- Carries 12 Nm from a gearbox to a plastic hub that a fitter can pull off.
- Datum: the shaft's rear end, z = 0.
- Gearbox socket: six-lobed, 20.2 mm over lobes and 15.2 over valleys, lobe slots 4 mm wide, z = 0 to 16.
- Hub: six matching slots and inward teeth down to radius 8.5 at the rear and 8.3 at the front, z = 16.5 to 40.6. It slides on by hand from the front.
- Retainer: plastic, 11.7 mm across, lies inside the shaft along its whole length. At the front, two opposite barbs, 4 mm wide and 3.4 long, must stand out to radius 9.2 just ahead of the hub, and spring inward when squeezed.
- 17 rpm, both directions, in a damp shutter box.
- Sixty thousand a year.

A hollow lobed bar with cross slots would need several cuts from solid. At this volume I mould it from metal powder, in 42CrMo4, and plate it with zinc against the damp.

The six lobes are 3.8 mm wide, 20 mm across and 15 over the valleys. The bore is 12 mm at its narrowest and leaves 1.5 mm under the valleys there. That section alone bears 12,000 × 7.5/2,934 = 31 MPa in torsion. Root fillets of 1.2 mm ease the corners.

The shaft is 44 mm long. Its first 15 mm are straight, for an even fit in the gearbox. The rest tapers by 0.3 degrees, which frees it from the mould and helps the hub on. The bore widens slightly toward both ends, so two cores can draw out.

Slots 4.4 mm wide and 3.7 deep cross the tip. They open into two valleys, where the barbs can reach the hub's teeth.

The part in CadQuery (millimetres):

```python
"""Output shaft. Its origin lies 15 mm ahead of the rear end, where the taper begins."""

from math import cos, hypot, radians, sin, sqrt, tan
import cadquery as cq

DRAFT = 0.6
SLOPE = tan(radians(DRAFT))
SHAFT_TIP = 493
LOBES, LOBE_D, LOBE_W, VALLEY_D, SHAFT_BORE = 6, 20, 3.8, 15, 12
BARB_W = 4
BARB_L = 3.4
HUB_Z = 464
SHAFT_Z = 449


def spline(z=0, inset=0):
    """The output shaft's six lobes, with a valley on +x, drawn at z and inset all round."""
    valley_r, lobe_r, half_w = VALLEY_D / 2 - inset, LOBE_D / 2 - inset, LOBE_W / 2 - inset
    tip_fillet, root_fillet = 1 - inset, 1.2 + inset

    # centre of the root fillet, and where it meets the valley
    cy = half_w + root_fillet
    cx = sqrt((valley_r + root_fillet) ** 2 - cy**2)
    vx, vy = (c * valley_r / hypot(cx, cy) for c in (cx, cy))

    def at(lobe, x, y):
        """A point given with x along the lobe."""
        a = radians((lobe + 0.5) * 360 / LOBES)
        return x * cos(a) - y * sin(a), x * sin(a) + y * cos(a)

    s = cq.Workplane("XY", origin=(0, 0, z)).moveTo(*at(0, cx, -half_w))
    for i in range(LOBES):
        s = (
            s.lineTo(*at(i, lobe_r - tip_fillet, -half_w))
            .tangentArcPoint(at(i, lobe_r, tip_fillet - half_w), relative=False)
            .lineTo(*at(i, lobe_r, half_w - tip_fillet))
            .tangentArcPoint(at(i, lobe_r - tip_fillet, half_w), relative=False)
            .lineTo(*at(i, cx, half_w))
            .tangentArcPoint(at(i, vx, vy), relative=False)
            .tangentArcPoint(at(i + 1, vx, -vy), relative=False)
            .tangentArcPoint(at(i + 1, cx, -half_w), relative=False)
        )
    return s.close()


back, tip = SHAFT_Z - HUB_Z, SHAFT_TIP - HUB_Z

# the lobes narrow toward the tip
front = cq.Solid.makeLoft(
    [spline().val(), spline(tip, tip * tan(radians(DRAFT / 2))).val()], True
)
body = spline().extrude(back).union(cq.Workplane(obj=front))

# the bore widens toward both ends
bore = (
    cq.Workplane("XZ")
    .polyline([
        (0, back),
        (SHAFT_BORE / 2 + SLOPE / 2 * abs(back), back),
        (SHAFT_BORE / 2, 0),
        (SHAFT_BORE / 2 + SLOPE / 2 * tip, tip),
        (0, tip),
    ])
    .close()
    .revolve(360, (0, 0, 0), (0, 1, 0))
)

# slots for the retainer's barbs
slot_w, slot_l = BARB_W + 0.4, BARB_L + 0.3
floor_w = slot_w - 2 * SLOPE * slot_l
slots = (
    cq.Workplane("YZ")
    .polyline([
        (-slot_w / 2, tip),
        (-floor_w / 2, tip - slot_l),
        (floor_w / 2, tip - slot_l),
        (slot_w / 2, tip),
    ])
    .close()
    .extrude(LOBE_D / 2, both=True)
)

result = body.cut(bore).cut(slots)
```
